A wagon's pull handle is a thin aluminium tube that swings 107° about a pin through its lower end, and this piece reinforces the tube there from inside. The tube's wall is 1.2 mm, and its inside measures 19.6 x 25.6 mm with 6.8 mm corner radii. The 8 mm pin runs parallel to the longer side, 12 mm above the tube's foot, and the tube is otherwise empty for 200 mm. Pulling the loaded wagon by hand brings 120 N to the pin, with grit and rain about. One per wagon makes 20,000 a year.

On the tube alone the pin bears on two 1.2 mm walls: 120 / (2 × 1.2 × 8) = 6.3 MPa. That won't crush aluminium, but the joint turns under load with grit in it, and so narrow an edge wears into a loose handle. Adding 3 mm on each side brings the figure down to 120 / (2 × 4.2 × 8) = 1.8 MPa where both layers share the load, which they do in a pull along the handle only if the liner is fixed to the tube. Wear life is still to be tested.

The liner follows the tube's inside with a gap of 0.1 mm all round, so it slides in by hand and can't turn. That makes it a constant section, 19.4 x 25.4 mm, which is extruded in 6063-T6 and sawn to 40 mm.

An 8.2 mm hole is drilled across it, 12 mm from one end to match the tube. The pin alone would keep the liner from falling out, but in a pull along the handle a loose liner only follows the pin, and the tube's edges still bear the full 6.3 MPa. So the liner is glued in over its whole length with epoxy, which fills the 0.1 mm gap, and a close-fitting, waxed pin lines up both holes while it sets. The glue covers about 3,000 mm², so 120 N loads it with only 0.04 MPa, and the pin bears on the full 4.2 mm each side. Anodising hardens the surface.

The model, in FreeCAD:

```python
"""Handle liner. Thickens the tube's wall round the pivot."""

import FreeCAD as App
import Part
from FreeCAD import Vector

TUBE_W = 22
TUBE_R = 8
TUBE_WALL = 1.2
TUBE_BROAD = 28
HANDLE_EYE, HANDLE_END, LINER_LONG, LINER_WALL = 8.2, 12, 40, 3


def inset(section, by):
    """A section is (width, height, corner radius)."""
    w, h, r = section
    return w - 2 * by, h - 2 * by, r - by


def slab(section, z0, z1):
    """A centred block with rounded upright edges."""
    w, h, r = section
    block = Part.makeBox(w, h, z1 - z0, Vector(-w / 2, -h / 2, z0))
    upright = [e for e in block.Edges if e.BoundBox.ZLength > (z1 - z0) / 2]
    return block.makeFillet(r, upright)


def rod(d, start, end):
    way = end - start
    return Part.makeCylinder(d / 2, way.Length, start, way)


def tube(section, wall, z0, z1):
    return slab(section, z0, z1).cut(slab(inset(section, wall), z0, z1))


TUBE_SECTION = (TUBE_W, TUBE_BROAD, TUBE_R)
LINER_SECTION = inset(TUBE_SECTION, TUBE_WALL + 0.1)  # the gap is filled with epoxy, which fixes the liner to the tube

piece = tube(LINER_SECTION, LINER_WALL, 0, LINER_LONG)
piece = piece.cut(rod(HANDLE_EYE, Vector(0, -TUBE_BROAD, HANDLE_END), Vector(0, TUBE_BROAD, HANDLE_END)))

result = piece
Part.show(result)
```
